The punch of a motorcycle chain breaker presses the chain's pin out through its plates. It is fixed to the end of a screw and turns with it. The screw's end face is the datum.

- The tip stands 39.5 mm ahead of the datum.
- The screw has a socket 3.5 mm in diameter and 9 mm deep, its mouth chamfered 0.5 mm; the flat face round it is 8.2 mm across.
- The punch runs in a 3.6 mm guide bore. As the pin breaks loose, about 30.5 mm of it is unsupported behind the guide.
- Behind the guide the bore is 8.8 mm wide, and ends 4 mm ahead of the datum at full stroke.
- It follows pins as thin as 3.6 mm into their holes.
- Peak load is 10 kN in compression; the screw also pulls the punch back out.
- 20,000 a year, plus spares.

The 3.6 mm pin and guide set the shank at 3.5 mm. That makes 10 kN a stress of 1,040 MPa, so the steel is 100Cr6 at 58 HRC. The unsupported 30.5 mm has an Euler load of 16 kN even if its ends are taken as pinned.

The thrust should not rest on a press fit. A collar 6.5 mm across and 2.5 mm thick seats on the screw's face, and leaves 1.5 mm before the end of the wide bore. Behind it a spigot of 3.52 mm is pressed into the socket, to turn the punch and pull it back. It is 7.5 mm long, so it never bottoms.

The collar is headed on wire, and shank and spigot are ground after hardening. Radii of 0.5 mm on both sides of the collar ease the change of section. Each end tapers by 0.25 mm a side over 0.7 mm to find its hole. That leaves a 3.0 mm face at the tip, which sees 1,415 MPa.

The part in CadQuery (millimetres):

```python
"""Punch: z from its tip toward the screw, whose end face, the datum, is at z = 39.5."""

import cadquery as cq

CLAMP_L = 51
PUSH_SHANK = 37.5
SOCKET_D = 3.5
PUNCH_D = 3.5  # follows the 3.6 mm pin of a light 415 chain through its plates
REACH = 26
TAPER, TAPER_L = 0.25, 0.7  # leads each end into its hole
COLLAR_D, COLLAR, PUNCH_R = 6.5, 2.5, 0.5  # takes the thrust on the screw's faced end
SPIGOT_D, SPIGOT_L = SOCKET_D + 0.02, 7.5
PUNCH_L = REACH + CLAMP_L - PUSH_SHANK

punch = (
    cq.Workplane("XZ")
    .moveTo(0, 0)
    .lineTo(PUNCH_D / 2 - TAPER, 0)
    .lineTo(PUNCH_D / 2, TAPER_L)
    .lineTo(PUNCH_D / 2, PUNCH_L - COLLAR - PUNCH_R)
    .tangentArcPoint((PUNCH_R, PUNCH_R))
    .lineTo(COLLAR_D / 2, PUNCH_L - COLLAR)
    .lineTo(COLLAR_D / 2, PUNCH_L)
    .lineTo(SPIGOT_D / 2 + PUNCH_R, PUNCH_L)
    .tangentArcPoint((-PUNCH_R, PUNCH_R))
    .lineTo(SPIGOT_D / 2, PUNCH_L + SPIGOT_L - TAPER_L)
    .lineTo(SPIGOT_D / 2 - TAPER, PUNCH_L + SPIGOT_L)
    .lineTo(0, PUNCH_L + SPIGOT_L)
    .close()
    .revolve(360, (0, 0, 0), (0, 1, 0))
)

result = punch
```
